- Shows the owner of a pool cleaner, from the pool's edge, whether it is on.
- Sits in a PC-ABS panel 2.2 mm thick, in a slot with round ends, 48.2 x 6.2 mm. Datum: the panel's underside.
- Lamps lie on a circuit board 6.8 mm below the datum; the piece must stay clear of them.
- The panel is the wall of a dry space: 2 m of water outside, air inside, and no leak allowed.
- Can be fitted from inside only.
- Sun, chlorine; 30,000 a year.

It must pass light and become part of a watertight wall. Polycarbonate does the first and welds well to PC-ABS, so I mould it and join it by ultrasound, with no seal to age.

The bar is 48 x 6 mm, 0.1 mm clear of the slot all round, and stands about 1 mm proud of the panel with a rounded edge, so that it is seen from the side too. Inside, a flange of 52 x 10 mm and 1.2 mm thick carries a weld ridge 0.3 mm high that melts against the panel's underside.

Water presses the bar inward, off its weld. 20 kPa on about 400 mm² is 8 N, spread over 110 mm of weld, which is very little. A pocket from below leaves 2 mm over the lamps, so the bar has no thick core to sink.

The part in OpenSCAD (millimetres):

```openscad
/* Light bar. z = 0 is the face of the shell round the panel, which lies 1 mm deeper; the panel's underside, the brief's datum, is z = -3.2. */

$fn = 96;

DRAFT = 1.0;
RIDGE = 0.3;  // of an ultrasonic weld; it melts away, and is drawn still standing
PANEL_SUNK = 1;
PANEL_WALL = 2.2;
BAR_L = 48;
BAR_W = 6;

PANEL_UNDER = -PANEL_SUNK - PANEL_WALL;
flange = PANEL_UNDER - RIDGE;
edge_r = 0.8;
flange_t = 1.2;
eps = 0.01;

// A rounded rectangle, sized at z = 0, from z0 to z1; its walls lean inward going up.
module drafted(length, width, radius, z0, z1, taper = 0) {
    hull()
        for (x = [-1, 1], y = [-1, 1])
            translate([x * (length / 2 - radius), y * (width / 2 - radius), z0])
                cylinder(h = z1 - z0,
                         r1 = radius - z0 * tan(taper),
                         r2 = radius - z1 * tan(taper));
}

module drafted_slot(length, width, z0, z1, taper = 0) {
    drafted(length, width, width / 2, z0, z1, taper);
}

// A ridge that stands on z = 0, along a rounded rectangle.
module weld_ridge(length, width, radius) {
    difference() {
        drafted(length + 2 * RIDGE, width + 2 * RIDGE, radius + RIDGE,
                -eps, RIDGE, 30);
        drafted(length - 2 * RIDGE, width - 2 * RIDGE, radius - RIDGE,
                -2 * eps, RIDGE + eps, -30);
    }
}

// The drafted bar, with its top edge rounded.
module bar_body() {
    arc_x = BAR_W / 2 - (-edge_r - flange) * tan(DRAFT) - edge_r / cos(DRAFT);
    steps = 24;
    hull()
        for (x = [-1, 1])
            translate([x * (BAR_L - BAR_W) / 2, 0, 0])
                rotate_extrude()
                    polygon(concat(
                        [[0, flange - eps], [BAR_W / 2, flange - eps], [BAR_W / 2, flange]],
                        [for (i = [0 : steps])
                            let (a = DRAFT + (90 - DRAFT) * i / steps)
                            [arc_x + edge_r * cos(a), edge_r * (sin(a) - 1)]],
                        [[0, 0]]
                    ));
}

difference() {
    union() {
        bar_body();
        translate([0, 0, flange]) {
            drafted_slot(BAR_L + 4, BAR_W + 4, -flange_t, 0);
            weld_ridge(BAR_L + 2.2, BAR_W + 2.2, BAR_W / 2 + 0.9);
        }
    }
    translate([0, 0, flange - flange_t])
        drafted_slot(BAR_L - 2.8, BAR_W - 2.8, -eps, 2.7, 3);
}
```
